Design the anticlockwise propeller of a palm-sized quadcopter, which must lift 10 g at 40,000 rpm and stand 50,000 rpm unloaded. It goes on a plain 0.8 mm steel shaft that ends 4.5 mm above the motor's face, where a bearing nose 2.2 mm across stands 0.4 mm high; it turns in a duct of 32.5 mm bore, over fixed struts that reach 1.2 mm above the same face. The motor can stall at 2.8 mN m without the propeller slipping, yet a damaged one must pull off. It will strike furniture now and then, and 200,000 are needed a year.

Nylon suits a blade that hits things, and stress is no obstacle. At 50,000 rpm a uniform blade from radius 3.4 to 15.5 mm sees ρω²(R² - r²)/2, about 3.5 MPa.

Four blades, 31 mm across, leave 0.75 mm to the duct. Their slope falls from about 35 degrees at 5.5 mm radius to 23 degrees at 12.5 mm, since the outer blade moves faster. They don't overlap seen from above, so a plain two-part mould releases them.

The bore is blind and 3.7 mm deep. Its floor stops on the shaft's end and keeps the boss 0.4 mm off the bearing nose. The first 2.2 mm guide the shaft at 0.81 mm, and the last 1.5 mm grip it at 0.75 mm. An estimated 30 N of grip at 0.4 mm radius gives 12 mN m, well over the stall torque. The hub is hollow, with an 0.8 mm shell around a 2.3 mm boss, to save mass and avoid sink marks.

The model, in CadQuery:

```python
"""Propeller CCW.

The origin is on the axis at the lower end of the boss, 0.8 mm above the motor's face, and z points up.
LEDGE_Z, MOTOR_TOP and PROP_Z are heights in the craft.
"""

import math
import cadquery as cq

DRAFT = 0.6  # degrees, on deep moulded walls
PLAY = 0.1  # a side, on the boss's blank, which the hollow then trims
LEDGE_Z = 4.6
MOTOR_L = 15
SHAFT_OUT = 4.5
MOTOR_TOP = LEDGE_Z + MOTOR_L
PROP_Z, PROP_R, BLADES = 20.4, 15.5, 4
HUB_R, HUB_BOTTOM, HUB_SHOULDER, HUB_TOP, HUB_WALL = 3.4, 1.3, 6.2, 8.6, 0.8
PROP_BOSS_D, PROP_EYE_D = 2.3, 1
PROP_BORE, PROP_GRIP, PROP_GUIDE_D = 0.75, 1.5, 0.81  # the end of the bore grips the shaft with some 30 N, the rest guides it
PROP_DEPTH = MOTOR_TOP + SHAFT_OUT - PROP_Z  # the bore's floor stops on the shaft's end and keeps the boss off the motor
BLADE_T, BLADE_EDGE, BLADE_CAMBER = 0.65, 0.4, 0.05
BLADE_ROWS = [  # radius, leading edge (y, z), trailing edge (y, z)
    (2.2, (2.1, 5.3), (-1.3, 2.0)),
    (5.5, (2.7, 5.1), (-1.8, 2.0)),
    (9.0, (2.5, 4.5), (-2.0, 2.1)),
    (12.5, (2.0, 3.9), (-1.8, 2.3)),
    (16.0, (1.5, 3.4), (-1.3, 2.4)),
]


def lean(height, draft=DRAFT):
    """What the draft takes over a height."""
    return height * math.tan(math.radians(draft))


def blade_camber(front, back):
    """Three points (y, z) of the camber line, and the ratio of the chord to its plan."""
    chord = math.dist(front, back)
    steep = chord / (front[0] - back[0])
    middle = ((front[0] + back[0]) / 2, (front[1] + back[1]) / 2 + BLADE_CAMBER * chord * steep)
    return back, middle, front, steep


def blade_section(x, front, back):
    back, middle, front, steep = blade_camber(front, back)
    edge, belly = BLADE_EDGE * steep / 2, BLADE_T * steep / 2
    upper = [(back[0], back[1] + edge), (middle[0], middle[1] + belly), (front[0], front[1] + edge)]
    lower = [(front[0], front[1] - edge), (middle[0], middle[1] - belly), (back[0], back[1] - edge)]
    return (
        cq.Workplane("YZ", origin=(x, 0, 0))
        .spline(upper, parameters=[0, 0.5, 1])
        .lineTo(*lower[0])
        .spline(lower[1:], parameters=[0, 0.5, 1], includeCurrent=True)
        .close()
        .val()
    )


def hub_hollow():
    """The ring-shaped room between the hub's shell and its boss."""
    r, boss, top = HUB_R - HUB_WALL, PROP_BOSS_D / 2, HUB_TOP - HUB_WALL - 0.2
    return (
        cq.Workplane("XZ")
        .moveTo(boss + lean(top), top)
        .lineTo(boss, 0)
        .lineTo(r + lean(HUB_SHOULDER), 0)
        .lineTo(r, HUB_SHOULDER)
        .tangentArcPoint((boss + lean(top), top), relative=False)
        .close()
        .revolve(360, (0, 0, 0), (0, 1, 0))
    )


def make_propeller_ccw():
    tip = cq.Workplane("XY").circle(PROP_R).extrude(HUB_TOP).rotate((0, 0, 0), (0, 0, 1), 180)
    blade = cq.Workplane(obj=cq.Solid.makeLoft([blade_section(*row) for row in BLADE_ROWS])).intersect(tip)

    propeller = (
        cq.Workplane("XZ")
        .moveTo(0, 0)
        .lineTo(PROP_BOSS_D / 2 + PLAY, 0)
        .lineTo(PROP_BOSS_D / 2 + PLAY, HUB_BOTTOM)
        .lineTo(HUB_R, HUB_BOTTOM)
        .lineTo(HUB_R, HUB_SHOULDER)
        .ellipseArc(HUB_R, HUB_TOP - HUB_SHOULDER, 0, 90)
        .close()
        .revolve(360, (0, 0, 0), (0, 1, 0))
        .rotate((0, 0, 0), (0, 0, 1), -40)
    )
    for i in range(BLADES):
        propeller = propeller.union(blade.rotate((0, 0, 0), (0, 0, 1), i * 360 / BLADES))
    propeller = propeller.cut(hub_hollow())

    # blind bore for the 0.8 mm shaft: lead-in, guide and press fit; over its floor the boss is cored out from above
    below = cq.Workplane(cq.Plane((0, 0, 0), (1, 0, 0), (0, 0, -1)))
    propeller = (
        propeller.copyWorkplane(below)
        .pushPoints([(0, 0)])
        .cskHole(PROP_GUIDE_D, PROP_GUIDE_D + 0.3, 60, PROP_DEPTH - PROP_GRIP)
        .pushPoints([(0, 0)])
        .hole(PROP_BORE, PROP_DEPTH)
    )
    eye = HUB_TOP - PROP_DEPTH - HUB_WALL
    return propeller.cut(
        cq.Workplane(obj=cq.Solid.makeCone(PROP_EYE_D / 2 - lean(eye), PROP_EYE_D / 2, eye, cq.Vector(0, 0, HUB_TOP - eye)))
    )


result = make_propeller_ccw()
```
